A hollow upright shaft turns a crawler's camera yoke and passes its wires. Heights are from the pan housing's top.

- Bearing 3204, 20 mm bore, from -29.6 to -9; a DIN 471 circlip goes below it.
- Seal for 25 mm, from -8.5 to -1.5. A loose 0.8 mm washer keeps grit out on top.
- Below the bearing: a gear hub, 15 mm bore, from -32.1 to -59.1, then a sensor magnet, 15 mm bore, to -65.1. Each has a set screw, at -35.4 and -62.1.
- A slip ring, 8 × 20 mm, sits in the lower end; its 8-core lead and small plug, 6.5 mm across, go up through the shaft.
- The yoke's 4 mm sole rests at +6, with a 10.3 mm centre hole and M4 screws at (±12, ±12.5) from above. Wires and gas pass here, so it must seal.

Driven into a wall, the head takes 520 N, 132 mm above the housing. Sewage outside. 15 a year.

Bending at the bearing's upper edge sets the strength: 520 N × 141 mm = 73 N m. The section there is 19.7 mm, after the grinding relief, with a 7 mm bore, which gives about 99 MPa. Stainless 316 takes that and the sewage.

The shaft is turned in one piece, 73.6 mm long. Diameters fall downward from 25 to 20 to 15 mm, so seal, bearing, hub and magnet all go on from below. Bearing seat and seal land are ground, and the land is hard chromed against wear by the lips.

On top is a 44 mm flange, 5 mm thick, with four M4 threads. Its underside is 1 mm above the housing, room for the grit washer. A 10 mm spigot centres the sole, and an O-ring groove of 9 mm radius runs between spigot and screws.

The bore widens to 8 mm for the slip ring. Two flats, 0.7 mm deep, take the set screws.

CAD program (FreeCAD, mm):

```python
"""Pan shaft."""

import FreeCAD as App
import Part
from FreeCAD import Vector

GROOVE = {1.5: (2.1, 1.1), 2: (2.8, 1.5), 3: (4, 2.3)}  # O-ring cord: width and depth of its groove
LEAD_IN = 0.5  # chamfer on seats and shaft ends
SLIP = 0.04  # comes off a shaft that slides into an H7 hole
BEARING_FIT, RELIEF = 0.01, (1.3, 0.15)  # a ground bearing seat is this much over its size, m5; width and depth of the relief at its shoulder
CLIP_SLOT = 1.3
CLIP_GROOVE = 19
SHAFT_D = 15
SHAFT_FLAT = 0.7
PAN_SEAL = (25, 37, 7)
PAN_BEARING = (20, 47, 20.6)
PAN_BEARING_TOP = -9
PAN_BEARING_Z = PAN_BEARING_TOP - PAN_BEARING[2]
PAN_FLANGE_D, PAN_FLANGE, PAN_FLANGE_SCREWS, PAN_FLANGE_RING_R, PAN_SPIGOT = 44, (1, 6), [(x, y) for x in (-12, 12) for y in (-12.5, 12.5)], 9, (10, 2.5)
GEAR_COLLAR = 6.5
GEAR_HUB_L = 27
MAGNET_W = 6
CAPSULE_BORE = 8
CAPSULE_L = 20
PAN_HUB_Z = PAN_BEARING_Z - 2.5
PAN_SHAFT_END = PAN_HUB_Z - GEAR_HUB_L - MAGNET_W
WIRE_WAY = 7
UP = Vector(0, 0, 1)
DOWN = Vector(0, 0, -1)


def level(points, z):
    return [(x, y, z) for x, y in points]


def half_section(points):
    """The face that a turned piece is revolved from: (radius, height) pairs."""
    return Part.Face(Part.makePolygon([Vector(r, 0, z) for r, z in points + points[:1]]))


def turned(points):
    return half_section(points).revolve(Vector(0, 0, 0), UP, 360)


def plain(d, depth, lead=0):
    """A hole with a flat end, or one that goes through; lead chamfers its mouth."""
    mouth = [(d / 2 + lead, 0), (d / 2, -lead)] if lead else [(d / 2, 0)]
    return turned([(0, 0), *mouth, (d / 2, -depth), (0, -depth)])


def relief(r, shoulder, way):
    """Outline of the grinding wheel's run-out beside a shoulder, from the seat to the shoulder; way points from the shoulder to the seat."""
    end = shoulder + way * RELIEF[0]
    return [(r, end), (r - RELIEF[1], end), (r - RELIEF[1], shoulder)]


def holes(piece, tool, points, way=UP):
    """Cuts the tool into the piece, at each point of a face that looks along way."""
    for p in points:
        place = App.Placement(Vector(*p), App.Rotation(UP, way))
        piece = piece.cut(tool.transformed(place.toMatrix()))
    return piece


def ring_groove(piece, radius, cord, z):
    """Cuts an O-ring's groove along a circle into the face at height z."""
    wide, deep = GROOVE[cord]
    base = Vector(0, 0, z - deep)
    band = Part.makeCylinder(radius + wide / 2, deep, base).cut(Part.makeCylinder(radius - wide / 2, deep, base))
    return piece.cut(band)


def make_pan_shaft():
    """The seal runs on hard chrome; the slip ring sits in the lower end."""
    r, clip, slip, land, flange = (PAN_BEARING[0] + BEARING_FIT) / 2, CLIP_GROOVE / 2, (SHAFT_D - SLIP) / 2, PAN_SEAL[0] / 2, PAN_FLANGE_D / 2
    (under, over), spigot, top, neck = PAN_FLANGE, PAN_SPIGOT[0] / 2, PAN_FLANGE[1] + PAN_SPIGOT[1], (PAN_BEARING[0] - SLIP) / 2
    shaft = turned([(0, PAN_SHAFT_END), (slip - LEAD_IN, PAN_SHAFT_END), (slip, PAN_SHAFT_END + LEAD_IN), (slip, PAN_HUB_Z), (neck, PAN_HUB_Z), (neck, PAN_BEARING_Z - CLIP_SLOT),
                    (clip, PAN_BEARING_Z - CLIP_SLOT), (clip, PAN_BEARING_Z), (neck, PAN_BEARING_Z), (r, PAN_BEARING_Z + 1), *relief(r, PAN_BEARING_TOP, -1),
                    (land - LEAD_IN, PAN_BEARING_TOP), (land, PAN_BEARING_TOP + 1), *relief(land, under, -1), (flange, under), (flange, over),
                    (spigot, over), (spigot, top - LEAD_IN), (spigot - LEAD_IN, top), (0, top)])
    shaft = holes(shaft, plain(WIRE_WAY, top - PAN_SHAFT_END, LEAD_IN), [(0, 0, top)])
    shaft = holes(shaft, plain(CAPSULE_BORE, CAPSULE_L, LEAD_IN), [(0, 0, PAN_SHAFT_END)], DOWN)
    shaft = ring_groove(shaft, PAN_FLANGE_RING_R, 2, over)
    shaft = holes(shaft, plain(4, over - under), level(PAN_FLANGE_SCREWS, over))
    for z in (PAN_HUB_Z - GEAR_COLLAR / 2, PAN_SHAFT_END + MAGNET_W / 2):
        # flats for the screws of gear hub and magnet
        shaft = shaft.cut(Part.makeBox(SHAFT_D, 4, 6, Vector(-SHAFT_D / 2, SHAFT_FLAT - SHAFT_D / 2 - 4, z - 3)))
    return shaft


result = make_pan_shaft()
Part.show(result)
```
